Four drums carry the foam sleeves on which a pool robot drives. 40,000 a year.

Distances are along the axle from the robot's mid-plane, in mm:

- A fixed 8 mm axle runs right through.
- Inner end: a cap with a 54.9 mm spigot, 3 long, closes the drum at 6.3 and runs on the axle.
- Sleeve: foam, 85 across, from 5 to 137. It is stretched on from the outer end, mustn't turn, and is changed when worn.
- Outer bearing: a bush of 16 bore from 158.3 to 170.3, in a boss whose face is at 156.
- Wheels, 170.6 to 200.3, on five splines: root 12, tip 15.2, width 4.2 at 170.6, tapering 0.6° a side.
- In a jam: 4.8 N m, and belts pulling 177 N each at 176 and 192.
- It works under water and must not float.

Acetal slides well in the bush and hardly swells in water, so body, journal and splines can be one moulding.

The body tapers from 59.6 mm at the inner end to 56.5 mm, with a 2.5 mm wall. The taper frees the core and lets the sleeve start on the small end. Six ribs, 2.2 mm high, run from the inner end to 90 mm and key the foam. Four 6 mm holes in the end wall, a small hole and a window beside the sleeve let the air out. The last two need the mould's slide.

The worst section is the 12 mm spline core just outside the bush. In a jam the belts bend it with 177 x (5.8 + 21.7) = 4,870 N mm, or 41 MPa without counting the splines. That is high for acetal, but the steel axle lies a few tenths of a millimetre inside and takes over as the core bends.

The part in CadQuery (millimetres):

```python
"""Drum."""

import math
import cadquery as cq

DRAFT = 0.6  # degrees, on ribs, bosses and bores
SLOPE = math.tan(math.radians(DRAFT))
AXLE_D = 8
FOAM_X = 5
FOAM_L = 132
RIB_H = 2.2
RIB_END_X = 90
DRUM_D, DRUM_WALL, DRUM_X0, DRUM_X1, SPIGOT_D = 56.5, 2.5, 6.3, 154.8, 16
SPLINE_ROOT = 12
SPLINE_TIP = 15.2
SPLINE_W = 4.2
WHEEL_X = 170.6
PULLEY_END_X = 200.3
BUSH_X = 156


def turned(profile):
    """A body of revolution from corners (radius, height)."""
    return cq.Workplane("XZ").polyline(profile).close().revolve(360, (0, 0, 0), (0, 1, 0))


def spline(z0, z1):
    """The five drafted splines of the drum's spigot."""
    less = (z0 - WHEEL_X) * SLOPE
    level = cq.Workplane("XY", origin=(0, 0, z0))
    tip = level.circle(SPLINE_TIP / 2 - less).extrude(z1 - z0, taper=DRAFT)
    root = level.circle(SPLINE_ROOT / 2 - less).extrude(z1 - z0, taper=DRAFT)
    teeth = (
        level.polarArray(SPIGOT_D * 3 / 8, 0, 360, 5)
        .rect(SPIGOT_D / 4, SPLINE_W - 2 * less)
        .extrude(z1 - z0, taper=DRAFT)
    )
    return teeth.intersect(tip).union(root)


def drum_r(z):
    return DRUM_D / 2 + (DRUM_X1 - z) * SLOPE


CAP_SEAT_R = drum_r(DRUM_X0) - DRUM_WALL + 0.1
CAP_SEAT_L = 3
DRUM_SEAM_X = 149.5


def drum_vents():
    """A small hole, and a window at the sleeve's end."""
    hole = (
        cq.Workplane("YZ", origin=(-DRUM_D / 2 + 8, 11, DRUM_SEAM_X - 2.5))
        .circle(1)
        .extrude(-50)
    )
    outside = cq.Plane(
        origin=(-DRUM_D / 2 - 25, -2, FOAM_X + FOAM_L + 2.5), xDir=(0, 0, 1), normal=(1, 0, 0)
    )
    window = cq.Workplane(outside).rect(4, 3.6).extrude(29, taper=DRAFT)
    return hole.union(window)


def drum_ribs(start):
    """They key the foam sleeve."""
    r = drum_r(start)
    return (
        cq.Workplane("XY", origin=(0, 0, start))
        .polarArray(r + (RIB_H - 1.95) / 2, 0, 360, 6)
        .rect(RIB_H + 1.95, 3.4)
        .extrude(RIB_END_X - start, taper=DRAFT)
    )


r, inner, floor = SPIGOT_D / 2 - 0.06, drum_r(DRUM_X1) - DRUM_WALL, DRUM_X1 - 3
drum = turned([
    (0, floor), (inner - 1, floor), (inner, floor - 1),
    (CAP_SEAT_R - 0.1, DRUM_X0 + CAP_SEAT_L + 0.3), (CAP_SEAT_R, DRUM_X0 + CAP_SEAT_L),
    (CAP_SEAT_R, DRUM_X0 + 0.4), (CAP_SEAT_R + 0.4, DRUM_X0), (drum_r(DRUM_X0), DRUM_X0),
    (drum_r(DRUM_X1 - 1), DRUM_X1 - 1), (DRUM_D / 2 - 1, DRUM_X1), (11, DRUM_X1),
    (11, BUSH_X - 0.5), (r + 0.03, BUSH_X - 0.5), (r - 0.1, WHEEL_X - 0.6),
    (r - 0.4, WHEEL_X - 0.2), (0, WHEEL_X - 0.2),
])
drum = drum.union(spline(WHEEL_X - 1, PULLEY_END_X)).union(drum_ribs(DRUM_X0))

bore = AXLE_D / 2 + 0.12
drum = drum.cut(turned([
    (0, floor - 1), (bore + 1.2, floor - 1), (bore + 0.5, floor + 0.7),
    (bore, PULLEY_END_X), (0, PULLEY_END_X),
]))

# lets the water in and out
drum = drum.cut(
    cq.Workplane("XY", origin=(0, 0, floor)).polarArray(19, 45, 360, 4).circle(3).extrude(3)
)

z, outside = DRUM_SEAM_X, drum_r(DRUM_SEAM_X)
drum = drum.cut(drum_vents()).cut(
    turned([(outside - 0.2, z), (outside + 0.2, z - 0.8), (outside + 0.2, z + 0.8)])
)

result = drum
```
